Two folding blades of a small rotor need pivots and a top cover. Taking the upper face of the hub below as z 0, the blades swing about points 6.3 mm either side of the rotor axis, with eyes 3.0 mm thick, 6.2 mm across and bored 3.14 mm; the hub has a central spacer 3.5 mm in diameter up to z 3.2, and 1.4 mm tapping screws come up through it at both pivots to z 2.9. At 8,700 rpm each blade pulls outward with about 8 N, yet must swing freely however tight the screws are, and when the craft is folded the rotor slides under a ledge at z 4.6; 800,000 are needed a year.

The screws must not clamp the blades, so the pivots are posts on this plate, and the screws pull the posts against the hub instead. Each post is 3.3 mm long, which leaves a 3.0 mm eye 0.3 mm of play.

ABS, moulded with the posts in the core. Draft takes a post from 2.86 mm at its tip to 2.94 at its root, still 0.2 mm under the bore. Round the 1.1 mm pilot some 5.5 mm² of post remains, so 8 N is about 1.5 MPa in shear.

The plate is 1.0 mm thick and ends at z 4.3, 0.3 mm under the ledge. The folding arm's end play of 0.1 mm and the rotor shaft's of 0.05 mm can lift it by 0.15 mm, which leaves 0.15 mm; a 1.2 mm plate would end only 0.1 mm under the ledge and could rub there. The pilots run only 0.2 mm into it, so its top stays closed. It is a slot shape, 7.6 mm wide, that covers both eyes, and its upper edge is rounded by 0.5 mm.

CAD program (build123d, mm):

```python
"""Hub plate. The screws pull its posts against the hub, which leaves the blades free to swing.

The hub's upper face, z 0 in the brief, lies at z 15.9 here.
"""

import math
from build123d import *

DRAFT = 0.7
SMALL_PILOT = 1.1
BLADE_PIVOT = 6.3
HUB_W = 7.6
HUB_Z = 14.7
HUB_T = 1.2
PLATE_T = 1.0  # thinner than the hub, so that it passes under the ledge even when end play lifts it
HUB_GAP = 3.3
BLADE_POST_D = 2.9
SUB = Mode.SUBTRACT


def lean(height, draft=DRAFT):
    return abs(height) * math.tan(math.radians(draft))


def cone(at, d0, d1, z0, z1):
    base, height = Plane((*at, z0), x_dir=(1, 0, 0), z_dir=(0, 0, z1 - z0)), abs(z1 - z0)
    return Solid.make_cylinder(d0 / 2, height, base) if d0 == d1 else Solid.make_cone(d0 / 2, d1 / 2, height, base)


def boss(at, d, tip, root):
    """d across at its tip, and thicker toward its root; also the core pin of a drafted hole."""
    return cone(at, d, d + 2 * lean(root - tip), tip, root)


def pilot(at, d, start, end):
    """The drafted hole in which a screw cuts its thread; d across at half its depth."""
    return cone(at, d + lean(end - start), d - lean(end - start), start, end)


BLADE_PIVOTS = [(BLADE_PIVOT, 0), (-BLADE_PIVOT, 0)]
HUB_TOP = HUB_Z + HUB_T + HUB_GAP

with BuildPart() as plate:
    with BuildSketch(Plane.XY.offset(HUB_TOP)):
        SlotCenterToCenter(2 * BLADE_PIVOT, HUB_W)
    extrude(amount=PLATE_T)
    fillet(plate.edges().group_by(Axis.Z)[-1], 0.5)
    add([boss(at, BLADE_POST_D - 0.04, HUB_Z + HUB_T, HUB_TOP) for at in BLADE_PIVOTS])
    chamfer(plate.edges().group_by(Axis.Z)[0], 0.2)
    add([pilot(at, SMALL_PILOT, HUB_Z + HUB_T, HUB_TOP + 0.2) for at in BLADE_PIVOTS], mode=SUB)

result = plate.part
```
